- Gives grip to one half of a split ball, 65 mm in diameter, which rolls along a 100 mm pipe and also turns sideways to roll a robot about the pipe's axis.
- Datum: ball centre, along the half's axle.
- It sits on a nylon core with a 30 mm dome radius that starts at 11 mm; next to this face the core is a cylinder of 26 mm radius.
- The core has three grooves, 1.5 mm wide, starting at 12.5, 19.5 and 24.5 mm and cut down to radii of 24.5, 19.9 and 13.5 mm.
- A 16 mm hole at the pole must stay open for a screw.
- Nothing may reach inside 10.5 mm, where the neck turns.
- The ball presses up to 20 N on a wet wall and scrubs sideways. Its two halves share this load as it rolls along the pipe; as it turns sideways, each half in turn bears all of it.
- 40 pieces a year.

Grip on a wet wall and a firm hold on the core are what count. Silicone is pressed and cured straight on the core, after the nylon is blasted, degreased and primed. The rubber fills the three grooves, so scrubbing has to shear these ribs as well as the bond.

The outside follows the 32.5 mm sphere, which gives 2.5 mm of rubber over the dome. Since the ball is smaller than the pipe, it touches beside the gap between the halves as it rolls along. There the tread ends in a short cylindrical land of 30 mm radius, from 11 to 12.5 mm, over the core's 26 mm cylinder. So the rubber is 4 mm thick at the place that carries the load along the pipe, and the rim has no feather edge to tear. As the ball turns sideways, the contact runs from there over the dome toward the pole, and 2.5 mm of rubber on one half carries the whole 20 N.

The inner face is flush with the core at 11 mm, and the pole stays open at 16 mm.

CAD program (OpenSCAD, mm):

```openscad
// Ball tread.

$fn = 180;

BALL_R = 32.5;
BALL_GAP = 22;
BALL_RIM = 30;
TREAD = 2.5;
BALL_FLAT = BALL_GAP / 2;
CORE_RIM = 26;
BALL_RECESS = 16;
// the tread is cured into three grooves in the primed core
KEYS_AT = [12.5, 19.5, 24.5];
KEY_WIDE = 1.5;
KEY_DEEP = 1.5;

// A ball's cap from its middle outward, with a land at its rim.
module dome_section(radius, rim) {
    intersection() {
        circle(radius);
        square([rim, radius]);
    }
}

// A groove's radius; z is its wall toward the gap.
function key_floor(z) =
    min(sqrt(pow(BALL_R - TREAD, 2) - pow(z + KEY_WIDE, 2)), CORE_RIM) - KEY_DEEP;

module keyed_dome() {
    difference() {
        dome_section(BALL_R - TREAD, CORE_RIM);
        for (z = KEYS_AT)
            translate([key_floor(z), z])
                square([BALL_R, KEY_WIDE]);
    }
}

// The tread between the gap and the recess at the pole.
module section() {
    intersection() {
        difference() {
            dome_section(BALL_R, BALL_RIM);
            keyed_dome();
        }
        translate([BALL_RECESS / 2, BALL_FLAT])
            square(BALL_R);
    }
}

rotate_extrude()
    section();
```
